This shaft carries the rotor of an underwater thruster and drives its propeller.

Distances run aft from the rotor's front face.
- Rotor: 20 mm bore, press fit, 0 to 50 mm, fitted from aft.
- Front bearing 6001 (12 mm bore): -64 to -56 mm.
- Rear bearing 6202 (15 mm bore): 70 to 81 mm. It takes the thrust both ways, about 100 N; a 15 × 1 circlip goes behind it.
- Two lip seals for 15 mm, between 110 and 126 mm.
- Propeller: hub from 128 to 174 mm with a 12.3 mm bore, driven by a 4 mm cross pin at 133 mm. A washer with a 12.2 mm bore sits in its front face. It is held by an M10 lock nut over a 2.5 mm washer.
- Torque 3.7 N m continuous, 9 N m peak, at 1,300 rpm.
- Sea water from the seals aft.
- 24 a year.

Everything aft of the seals lives in salt water, so the shaft is 316 stainless, turned from bar with its seats ground.

The diameters step so that each piece slides over the smaller ones behind it. With plain steps, though, the rotor would also be pressed along 20 mm of its own diameter, and the rear bearing along 47 mm, where a tight ring would score the seals' track. So both lengths, from 50 to 70 mm and from the circlip's groove to 128 mm, are ground 0.05 mm under size, which the seals allow. The rotor's bore is 0.03 mm under 20 mm for its press fit, and still passes with 0.02 mm to spare. The edge where its seat begins is rounded with a stone, so that it doesn't shave the bore. A 24 mm collar, 10 mm long, stops the rotor. The 20 mm length runs on to 70 mm, where its shoulder locates the rear bearing, and a groove behind that bearing takes the circlip. Thrust therefore passes both ways without loading the front bearing. The 15 mm length carries on under both seals and ends in a shoulder for the propeller's washer.

The weakest section in torsion is the 12 mm seat at the pin hole. Less the hole, its modulus is about 243 mm³, so 9 N m gives 37 MPa. The M10 end begins 2 mm inside the hub, so the nut clamps the propeller before the thread runs out.

The part in build123d (millimetres):

```python
"""Pod shaft. z runs aft, and the rotor's front face is at z = 80."""

from build123d import *

X, Y, Z = Vector(1, 0, 0), Vector(0, 1, 0), Vector(0, 0, 1)
POD_LENGTH = 170
SPIGOT = 24
TAIL_LENGTH = 36
NOSE_BEARING = (12, 28, 8, 17.1)
TAIL_BEARING = (15, 35, 11, 21.4)
TAIL_BEARING_IN = 4
SHAFT_CLIP = (14.3, 20, 1, 1.1)
STACK_Z = 80
STACK = 50
ROTOR_SEAT = 20
SEAT_RELIEF = 0.05  # off the diameter behind each seat, so that rotor and rear bearing slide up to theirs
PROP_Z = POD_LENGTH + TAIL_LENGTH + 2
PROP_HUB = 46
PROP_SEAT = 12
PROP_PIN = (4, 30)
SHAFT_NECK, SHAFT_COLLAR, PROP_PIN_Z = 16, (24, 10), PROP_Z + 5
PROP_THREAD = (10, 20)


def facing(at, way, x_way=None):
    """The place whose z axis points along way."""
    way = Vector(way)
    return Plane(Vector(at), x_way or (X if abs(way.normalized().X) < 1e-6 else Y.cross(way) if abs(way.normalized().Y) < 1e-6 else Z.cross(way)), way).location


def rod(d, at, way, length, mode=Mode.ADD):
    with Locations(facing(at, way)):
        Cylinder(d / 2, length, align=(Align.CENTER, Align.CENTER, Align.MIN), mode=mode)


def bore(d, at, way, depth):
    rod(d, at, way, depth, Mode.SUBTRACT)


def revolved(profile):
    """The solid about z of (radius, z) points; a third number makes the way to that point an arc of this radius."""
    with BuildPart(mode=Mode.PRIVATE) as part:
        with BuildSketch(Plane.XZ):
            with BuildLine():
                for a, b in zip(profile, profile[1:] + profile[:1]):
                    RadiusArc(a[:2], b[:2], b[2]) if len(b) > 2 else Line(a[:2], b)
            make_face()
        revolve(axis=Axis.Z)
    return part.part


def ring(inside, outside, z0, z1):
    return revolved([(inside / 2, z0), (outside / 2, z0), (outside / 2, z1), (inside / 2, z1)])


TAIL_Z = POD_LENGTH - SPIGOT
THREAD_Z = PROP_Z + PROP_HUB - 2
TAIL_SEAT = (TAIL_Z + TAIL_BEARING_IN, TAIL_Z + TAIL_BEARING_IN + TAIL_BEARING[2])
SHAFT_GROOVE = (TAIL_SEAT[1], TAIL_SEAT[1] + SHAFT_CLIP[3])


def stepped(steps, start, lead=0.5):
    """The (radius, z) line of (diameter, end) steps from start; each step that grows toward the middle begins with a chamfer."""
    line, z = [], start
    for k, (d, end) in enumerate(steps):
        before, after = (steps[j][0] if 0 <= j < len(steps) else 0 for j in (k - 1, k + 1))
        line += [(d / 2 - lead, z), (d / 2, z + lead)] if d > before else [(d / 2, z)]
        line += [(d / 2, end - lead), (d / 2 - lead, end)] if d > after else [(d / 2, end)]
        z = end
    return line


POD_SHAFT_STEPS = [(NOSE_BEARING[0], SPIGOT), (SHAFT_NECK, STACK_Z - SHAFT_COLLAR[1]), (SHAFT_COLLAR[0], STACK_Z), (ROTOR_SEAT, TAIL_SEAT[0]), (TAIL_BEARING[0], PROP_Z),
                   (PROP_SEAT, THREAD_Z), (PROP_THREAD[0], THREAD_Z + PROP_THREAD[1])]
POD_SHAFT_LINE = stepped(POD_SHAFT_STEPS, SPIGOT - NOSE_BEARING[2])


def solid_about_z(line):
    return revolved([(0, line[0][1]), *line, (0, line[-1][1])])


with BuildPart() as p:
    add(solid_about_z(POD_SHAFT_LINE))
    add(ring(SHAFT_CLIP[0], ROTOR_SEAT, *SHAFT_GROOVE), mode=Mode.SUBTRACT)
    for d, start, end in ((ROTOR_SEAT, STACK_Z + STACK, TAIL_SEAT[0]), (TAIL_BEARING[0], SHAFT_GROOVE[1], PROP_Z)):
        add(ring(d - SEAT_RELIEF, SHAFT_COLLAR[0], start, end), mode=Mode.SUBTRACT)
    bore(PROP_PIN[0], (-PROP_SEAT, 0, PROP_PIN_Z), X, 2 * PROP_SEAT)

result = p.part
```
